- A fixed tube that leads a robot's cables through its hollow forearm drive and keeps the drive's grease away from them.
- Datum: the rear face of the motor plate; distances run forward along the roll axis.
- The plate is 10 mm thick, with a 32 mm bore on the axis and, from behind, six M3 threads 7 mm deep on a 40 mm circle round it, one of them directly opposite the motor. Behind it, a motor's flat side lies 25.6 mm from the axis.
- Gear and reducer shaft turn round the tube from 18 to 96 mm, with a 36 mm bore, at up to 3,400 rpm.
- A 32 × 52 × 7 lip seal sits at 97 to 104 mm in the forearm, which swings ±180° at 410°/s. The forearm is pushed on from the front, so the lip must slide over the tube's end unharmed.
- A plastic liner, 26.6 mm outside with a 49 mm flange, fills the tube from behind.
- Yearly need: 300.

The tube is squeezed between a 26.6 mm liner and a 36 mm spinning bore. I make it 31.96 mm outside and 27 mm inside. That leaves 2 mm of air to the rotating shaft and a wall of 2.5 mm, which is enough for a part that carries only cables.

The seal's lip rubs near the front end, so the material is heat-treated 42CrMo4, turned from tube, with the track induction-hardened and plunge-ground. The end tapers by 1.5 mm on the radius over 4 mm, which opens the lip as the forearm comes on. The tube ends at 106 mm, so the full diameter still reaches 102 mm and the lip runs on it.

A 49 mm flange, 3 mm thick, rests on the plate's rear face and clears the motor by 1.1 mm. Its six M3 holes lie on a 40 mm circle: three screws hold the sleeve, and the other three also hold the liner.

CAD program (OpenSCAD, mm):

```openscad
// Roll sleeve.

$fn = 180;

SLIP = 0.04;
CLEAR = 3.4;  // M3
SEAL_LEAD = [1.5, 4];  // DIN 3760 cone that opens a seal's lip, for a 32 shaft: on the radius, long
CARRIER_REAR = 228;
ROLL_PLATE = [186, 8];
ROLL_SLEEVE = [32, 27, 326];  // outside, bore, front end (from the elbow's axis, as is CARRIER_REAR)
ROLL_SLEEVE_FLANGE = [49, 3];
ROLL_SLEEVE_BOLTS = [6, 40, 90];  // count, pcd, start; every second screw also holds the liner

ROLL_MOTOR_SEAT = CARRIER_REAR - ROLL_PLATE[1];
ROLL_SLEEVE_LENGTH = ROLL_SLEEVE[2] - ROLL_MOTOR_SEAT;

edge = 0.5;  // lead-in chamfer
eps = 0.01;

module circle_of(bolts)
    for (k = [0 : bolts[0] - 1])
        rotate([0, 0, bolts[2] + 360 * k / bolts[0]])
            translate([bolts[1] / 2, 0, 0])
                children();

// The half section, anticlockwise
module profile() {
    bore = ROLL_SLEEVE[1] / 2;
    track = (ROLL_SLEEVE[0] - SLIP) / 2;
    flange = ROLL_SLEEVE_FLANGE[0] / 2;
    rear = -ROLL_SLEEVE_FLANGE[1];

    polygon([
        [bore, rear + edge],
        [bore + edge, rear],
        [flange - edge, rear],
        [flange, rear + edge],
        [flange, -edge],
        [flange - edge, 0],
        [track, 0],
        [track, ROLL_SLEEVE_LENGTH - SEAL_LEAD[1]],
        [track - SEAL_LEAD[0], ROLL_SLEEVE_LENGTH],
        [bore, ROLL_SLEEVE_LENGTH]
    ]);
}

difference() {
    rotate_extrude()
        profile();

    // screw holes
    circle_of(ROLL_SLEEVE_BOLTS)
        translate([0, 0, -ROLL_SLEEVE_FLANGE[1] - eps])
            cylinder(d = CLEAR, h = ROLL_SLEEVE_FLANGE[1] + 1 + eps);
}
```
